A prosthetic thumb bends by walking a worm round a fixed wheel; this part holds the worm and carries the thumb. Datum: wheel axis Z, worm along X at y = 13.6.

- Wheel with its arm: 11.0 mm wide, centred, on a 3 mm pivot. Two 2 mm dowels, opposite each other at 5.5 mm radius, reach to z = -7.4; they must stop the travel at both ends of 45°, at 157.5° and 22.5° from X.
- Worm: 9.2 mm across, 9 mm long; its bushes are 4 mm outside, 2.5 mm long, with flanges of 0.5 mm.
- Motor plate: at x = 7.55, M1.6 screws at y = 20, z ±4.4.
- Thumb frame: M2 screws at x = 0 and 5 on y = 22.1, and at (4.9, 5.6) from both Z sides.
- Pivot keepers: M2 at (-1.4, 3.1), both sides.

Worm thrust 156 N, stop torque 1.5 N m. A thin rubber sleeve lies over it. 300 a year.

Everything here depends on the distance and squareness of two axes, so I mill one block of 7075 and do not join plates.

The worm sits in a window 10.1 mm long: worm and two flanges take 10.0 mm. The end walls are 2.5 mm, as long as the bushes, and take the 156 N thrust. The roof clears the worm by 0.6 mm.

Below, two ears of 2 mm stand 11.1 mm apart round the wheel. One ear has two notches of 2.2 mm in which the dowels land. At 1.5 N m a dowel presses with 270 N on 2 × 1.85 mm, or 73 MPa, so no separate stop is needed.

The back is 3.3 mm thick for the frame's screws, and its long edges are bevelled by 3 mm to spare the sleeve.

CAD program (build123d, mm):

```python
"""Bend housing."""

import math
from build123d import *

SWING_RANGE = 70
BEND_RANGE = 45
PIVOT_D = 3
BUSH_D = 4
SHORT_THREAD = 4
WORM_MODULE = 0.6
WHEEL_TEETH = 32
WORM_PITCH_D = 8
WORM_CENTRES = (WORM_PITCH_D + WORM_MODULE * WHEEL_TEETH) / 2
WHEEL_PINS = 5.5
WHEEL_TURN = {"swing": 90 - 3 * 360 / WHEEL_TEETH, "bend": 90 - 2 * 360 / WHEEL_TEETH}  # of each sector's middle tooth, at rest
THUMB_RANGE = {"swing": SWING_RANGE, "bend": BEND_RANGE}
NOTCH_D = 2.2
CAGE_IN, CAGE_OUT, CAGE_FLOOR, CAGE_ROOF, CAGE_BACK, CAGE_EAR, EAR_T, CAGE_BEVEL = 5.05, 7.55, 9.7, 18.8, 22.1, 3.8, 2, 3
CAGE_SCREWS = (0, 5)
FLANGE_SCREWS = [(20, 4.4), (20, -4.4)]
KEEPER = (-1.4, 3.1)
STAY_SCREW = (4.9, 5.6)


def polar(r, angle):
    return r * math.cos(math.radians(angle)), r * math.sin(math.radians(angle))


def block(x0, x1, y0, y1, z0, z1):
    return Solid.make_box(x1 - x0, y1 - y0, z1 - z0, Plane((x0, y0, z0)))


def bore(d, start, way, depth):
    return Solid.make_cylinder(d / 2, depth, Plane(start, z_dir=way))


def two_eyes(p, r, q, s):
    """The outline round a circle of radius r at p and one of radius s at q."""
    way, spread = math.degrees(math.atan2(q[1] - p[1], q[0] - p[0])), math.degrees(math.acos((r - s) / math.dist(p, q)))
    a, b, c = (Vector(p) + Vector(polar(r, way + turn)) for turn in (spread, 180, -spread))
    d, e, f = (Vector(q) + Vector(polar(s, way + turn)) for turn in (-spread, 0, spread))
    return Face(Wire([Edge.make_three_point_arc(a, b, c), Edge.make_line(c, d), Edge.make_three_point_arc(d, e, f), Edge.make_line(f, a)]))


def area(*corners):
    """A polygon that faces up, whichever way round its corners are given."""
    turn = sum(p[0] * q[1] - q[0] * p[1] for p, q in zip(corners, corners[1:] + corners[:1]))
    return Face(Wire.make_polygon(corners if turn > 0 else corners[::-1]))


def stop_angles(drive):
    """Where the wheel's two dowels meet the housing, one at each end of the range."""
    return WHEEL_TURN[drive] + 90, WHEEL_TURN[drive] - 90 + THUMB_RANGE[drive]


def worm_cage(drive):
    """About the wheel's axis Z, with the worm along X."""
    left, right = stop_angles(drive)
    corners = [(x, x * math.tan(math.radians(angle))) for x, angle in ((-CAGE_OUT, left), (CAGE_OUT, right))]
    flanks = [polar(CAGE_EAR, angle + side * math.degrees(math.acos(CAGE_EAR / math.hypot(*corner)))) for angle, side, corner in zip((left, right), (1, -1), corners)]
    with BuildPart() as cage:
        with BuildSketch():
            add(area((-CAGE_OUT, CAGE_BACK), corners[0], *flanks, corners[1], (CAGE_OUT, CAGE_BACK)))
            Circle(CAGE_EAR)
            with Locations((0, (CAGE_FLOOR - 1.5 + CAGE_ROOF) / 2)):
                RectangleRounded(2 * CAGE_IN, CAGE_ROOF - CAGE_FLOOR + 1.5, 1.6, mode=Mode.SUBTRACT)
        extrude(amount=CAGE_OUT, both=True)
        add(block(-10, 10, -10, CAGE_FLOOR, EAR_T - CAGE_OUT, CAGE_OUT - EAR_T), mode=Mode.SUBTRACT)
        with BuildSketch():
            add([two_eyes(seat, NOTCH_D / 2, mouth, NOTCH_D) for seat, mouth in stop_notches(drive)])
        extrude(amount=-CAGE_OUT, mode=Mode.SUBTRACT)
        add(bore(BUSH_D, (-CAGE_OUT, WORM_CENTRES, 0), (1, 0, 0), 20), mode=Mode.SUBTRACT)
        add([bore(1.6, (CAGE_OUT, *hole), (-1, 0, 0), SHORT_THREAD) for hole in FLANGE_SCREWS], mode=Mode.SUBTRACT)
        add([bore(d, (*hole, -CAGE_OUT), (0, 0, 1), 2 * CAGE_OUT) for d, hole in ((PIVOT_D, (0, 0)), (2, KEEPER))], mode=Mode.SUBTRACT)
    return cage.part


def stop_notches(drive):
    """Seat and mouth of the two notches in the ear at -Z, beside the wheel's arm."""
    return [(polar(WHEEL_PINS, angle), tuple(Vector(polar(WHEEL_PINS, angle)) + Vector(polar(2.6, angle + side * 90)))[:2]) for angle, side in zip(stop_angles(drive), (1, -1))]


with BuildPart() as housing:
    add(worm_cage("bend"))
    chamfer(edges().filter_by(Axis.X).group_by(Axis.Y)[-1], CAGE_BEVEL)
    add(bore(2, (*STAY_SCREW, -CAGE_OUT), (0, 0, 1), 2 * CAGE_OUT), mode=Mode.SUBTRACT)
    add([bore(2, (s, CAGE_BACK, 0), (0, -1, 0), SHORT_THREAD) for s in CAGE_SCREWS], mode=Mode.SUBTRACT)

result = housing.part
```
